An electric cylinder leans a trowel rotor by pushing between a lever below and the rotor's gearbox above. This part anchors its upper end to the gearbox's back.

Datum: the gearbox's back face, at its foot on the rotor's axis; x sideways, z up.

- Threads: four M8, 16 mm deep, at x = -40 and 15, z = 40 and 90.
- Cylinder pin: 10 mm, at x = -150, z = 145. The clevis has a 10 mm gap, centred 4 mm off the face and open for 18 mm round the pin.
- Cylinder housing: 44 mm wide, centred under the pin, starting 22 mm below it.
- Load: 2 kN up or down, 3.3 kN at peak, reversing as the machine steers.
- Splash is rare; vibration is constant.
- For 400 a year.

The clevis is centred 4 mm off the gearbox's face, so a flat plate of 7.9 mm lies right in its middle and the load stays in the plate's plane. No bend or weld is needed: I laser-cut it from S355 and ream the pin hole.

The cylinder's housing fills the space below the pin. The arm therefore runs in level, 24 mm deep, and only widens downward at x = -118, 10 mm past the housing's side. That is its weakest place. At 3.3 kN the moment there is 3300 x 32 = 106 N m, giving 106 000 / 762 = 139 MPa against a yield of 355, which leaves room for reversing load.

From there the plate deepens to some 74 mm just before the first screws, and spreads over all four. A 34 mm hole lies between them.

The screws alone don't hold the peak load. Their middle is 137.5 mm from the pin, so 3.3 kN turns the plate with 454 N m, and the worst-placed screw must hold 3.7 kN by friction. An M8 of grade 8.8, tightened to 17 kN, holds some 2.6 kN at a friction of 0.15, so on its screws alone the plate would slip to and fro in its 9 mm holes. Two hardened 8 mm dowels at x = -40 and 15, z = 65, therefore lock it to the gearbox. The gearbox has only its four threads there, so I ask its designer for two holes to match, 12 mm deep, reamed in one pass with the plate's once the screws are tight. These holes are blind, so the dowels, 20 mm long, have a thread for a puller. Even without friction, the dowels take 9.9 kN at most.

CAD program (CadQuery, mm):

```python
"""Cylinder horn. Anchor of the side tilt cylinder, on the gearbox's back.

Drawn lying flat: the brief's z runs along y here, and the thickness along z, away from the gearbox.
"""

import cadquery as cq

DECK_T = 3.04
LEVER_T = 7.94
PAD_T = 9.53
SLAB_T = 12.7
HOOD_Z = 115
DECK_TOP = HOOD_Z + DECK_T
TILT_ARM = 150
CYLINDER_L = 190
BLOCK_AXIS = 32
GIMBAL_Z = DECK_TOP + PAD_T + BLOCK_AXIS
CLEVIS_PIN_D = 10
ANCHOR_Z = GIMBAL_Z + CYLINDER_L
CRADLE_Z = GIMBAL_Z + BLOCK_AXIS
CRADLE_TOP = CRADLE_Z + SLAB_T
HORN_SCREWS = [(x, z) for x in (-40, 15) for z in (40, 90)]
HORN_DOWEL_D, HORN_DOWELS = 8, [(x, 65) for x in (-40, 15)]  # reamed together with the gearbox; they keep the plate from slipping
CLEAR = {3: 3.4, 4: 4.5, 5: 5.5, 6: 6.6, 8: 9, 10: 11}


def rounded(outline, thickness):
    """A plate from corners (x, y) or (x, y, radius)."""
    plate = cq.Workplane("XY").polyline([p[:2] for p in outline]).close().extrude(thickness)
    for x, y, radius in (p for p in outline if len(p) == 3):
        plate = plate.edges(cq.selectors.NearestToPointSelector((x, y, thickness / 2))).fillet(radius)
    return plate


HORN_PIN = (-TILT_ARM, ANCHOR_Z - CRADLE_TOP)

x, z = HORN_PIN
horn = (
    rounded([(x - 12, z - 12, 11), (x + 32, z - 12, 10), (-54, 62, 20), (-54, 26, 10), (29, 26, 10), (29, 104, 10), (x + 40, z + 12, 40), (x - 12, z + 12, 11)], LEVER_T)
    .faces(">Z")
    .workplane(origin=(0, 0, 0))
    .pushPoints([HORN_PIN])
    .hole(CLEVIS_PIN_D)
    .pushPoints(HORN_SCREWS)
    .hole(CLEAR[8])
    .pushPoints(HORN_DOWELS)
    .hole(HORN_DOWEL_D)
    .pushPoints([(-12.5, 66)])
    .hole(2 * 17)
)

result = horn
```
